- Turns the wheel axle of a wind-up toy and passes the motion on to its speed governor.
- Heights are in mm from the partition's gear-side face; the case's floor is at 13.2.
- Axle: 1.5 mm steel, with a collar from 0.15 to 0.85 to seat against, and beyond it a knurl, 1.6 across its crests, that ends by 5.5. The gear must not slip on it.
- Driven by a 22-tooth wheel, module 0.4, shifted −0.3, at 6.4 centre distance, from 8.1 to 10.6.
- Drives a 10-tooth pinion, module 0.4, shifted +0.3, at 6.2, from 8.4 to 12.9.
- The governor's star comes within 2.0 of this axis between 5.0 and 6.9.
- The case's wall is 4.8 from the axis near the floor.
- Worst torque 21 N mm, when a user twists the winder with the wheels held; up to 240 rpm.
- 50,000 a year.

A small pinion on a press fit is likely to split, so the grip and the teeth are kept apart. The first 4.65 mm of the bore is 1.48 mm across and holds the axle, inside a plain sleeve 3 mm across that also clears the star. Beyond it the bore widens with the draft. It is already free of the axle where the pinion begins at 7.5 mm, and no less than 0.8 mm of nylon remains under the teeth.

The centre distances give a 10-tooth pinion and a 21-tooth wheel. The pinion runs on to 11.2 mm, so it covers the driving wheel's full width. The wheel is only 1.4 mm wide, as it drives just the governor, and clears the case's wall by 0.3 mm.

A hub reaches to 13.05 mm and runs on the case's floor. All of it is one PA6 moulding. A dimple in the wheel's face keeps the gate's scar off the case.

The model, in CadQuery:

```python
"""Axle gear. Its plain sleeve takes the axle's knurl and stops on the collar; beyond the knurl the bore widens, so that nothing strains the pinion."""

import math
import cadquery as cq


def sin(degrees):
    return math.sin(math.radians(degrees))


def cos(degrees):
    return math.cos(math.radians(degrees))


def tan(degrees):
    return math.tan(math.radians(degrees))


def polar(radius, degrees):
    return (radius * cos(degrees), radius * sin(degrees))


DRAFT = 0.6
GEAR_ROOM = 13.2
FLOAT, LEAD = 0.15, 0.3  # at each end of an arbor; lead-in
PRESS = 0.02  # on the wire's diameter; a knurl's crests stand 0.1 more
MODULE = 0.4
PRESSURE_ANGLE = 20
SHIFT = 0.3
BACKLASH = 0.06
ROOT_R = 0.12
AXLE_TEETH = 21
PINION_TEETH = 10
FIRST_FROM, FIRST_W, MIDDLE_W, AXLE_W, SIDE_GAP = 3.7, 3.8, 2.5, 1.4, 0.6  # face widths; the gap between faces that pass each other
PLANES = [FIRST_FROM, FIRST_FROM + FIRST_W + SIDE_GAP, FIRST_FROM + FIRST_W + MIDDLE_W + 2 * SIDE_GAP]  # where the first, the intermediate and the axle's wheel begin
DIMPLE_AT, DIMPLE_D, DIMPLE_DEEP = (2.75, 0), 1.2, 0.3  # a dimple in the axle gear keeps its gate off the case
AXLE_D = 1.5
COLLAR_T = 0.7
SLEEVE_D = 3
SEAT_TO = 5.5
HUB_D = 3.6


def teeth_outline(teeth, z, module=MODULE):
    """Involute teeth, the first on +X. A pinion is shifted out and its wheel as far in; under the base circle a pinion's flanks are radial, a wheel's parallel."""
    pinion = teeth == PINION_TEETH
    shift, pitch_r = SHIFT if pinion else -SHIFT, module * teeth / 2
    base_r, root_r, tip_r = pitch_r * cos(PRESSURE_ANGLE), pitch_r + module * (shift - 1.25), pitch_r + module * (shift + 1)

    def involute(r):
        return math.sqrt((r / base_r) ** 2 - 1) - math.acos(base_r / r)

    half = (module * (math.pi / 2 + 2 * shift * tan(PRESSURE_ANGLE)) - BACKLASH / 2) / (2 * pitch_r) + involute(pitch_r)
    flank = [(r, math.degrees(half - involute(r))) for r in (base_r + (tip_r - base_r) * (k / 4) ** 1.5 for k in range(5))]
    foot, pitch = flank[0][1] * (1 if pinion else base_r / (root_r + ROOT_R)), 360 / teeth
    heel = foot + math.degrees(ROOT_R / root_r)
    outline = cq.Workplane("XY", origin=(0, 0, z)).moveTo(*polar(root_r, -heel))
    for at in (k * pitch for k in range(teeth)):
        rising = [polar(r, at - a) for r, a in flank]
        falling = [polar(r, at + a) for r, a in reversed(flank)]
        outline = (
            outline.radiusArc(polar(root_r + ROOT_R, at - foot), ROOT_R)
            .lineTo(*rising[0])
            .spline(rising[1:], includeCurrent=True)
            .lineTo(*falling[0])
            .spline(falling[1:], includeCurrent=True)
            .lineTo(*polar(root_r + ROOT_R, at + foot))
            .radiusArc(polar(root_r, at + heel), ROOT_R)
            .lineTo(*polar(root_r, at + pitch - heel))
        )
    return outline.close()


collar, pinion, wheel, end, r = FLOAT + COLLAR_T, PLANES[1] - SIDE_GAP, PLANES[2], GEAR_ROOM - FLOAT, (AXLE_D - PRESS) / 2

sleeve = cq.Workplane("XY", origin=(0, 0, collar)).circle(SLEEVE_D / 2).extrude(pinion - collar, taper=-DRAFT)
hub = cq.Workplane("XY", origin=(0, 0, wheel + AXLE_W)).circle(HUB_D / 2).extrude(end - wheel - AXLE_W)
dimple = (
    cq.Workplane("XY", origin=(0, 0, wheel + AXLE_W))
    .moveTo(*DIMPLE_AT)
    .circle(DIMPLE_D / 2)
    .extrude(-DIMPLE_DEEP, taper=15)
)
bore = (
    cq.Workplane("XZ")
    .polyline([
        (0, collar),
        (r + LEAD / 2, collar),
        (r, collar + LEAD),
        (r, SEAT_TO),
        (r + (end - SEAT_TO) * tan(DRAFT), end),
        (0, end),
    ])
    .close()
    .revolve(360, (0, 0, 0), (0, 1, 0))
)

result = (
    sleeve
    .union(teeth_outline(PINION_TEETH, pinion).extrude(wheel - pinion))
    .union(teeth_outline(AXLE_TEETH, wheel).extrude(AXLE_W))
    .union(hub)
    .edges(cq.selectors.NearestToPointSelector((0, 0, wheel + AXLE_W)))
    .fillet(LEAD)
    .cut(dimple)
    .cut(bore)
)
```
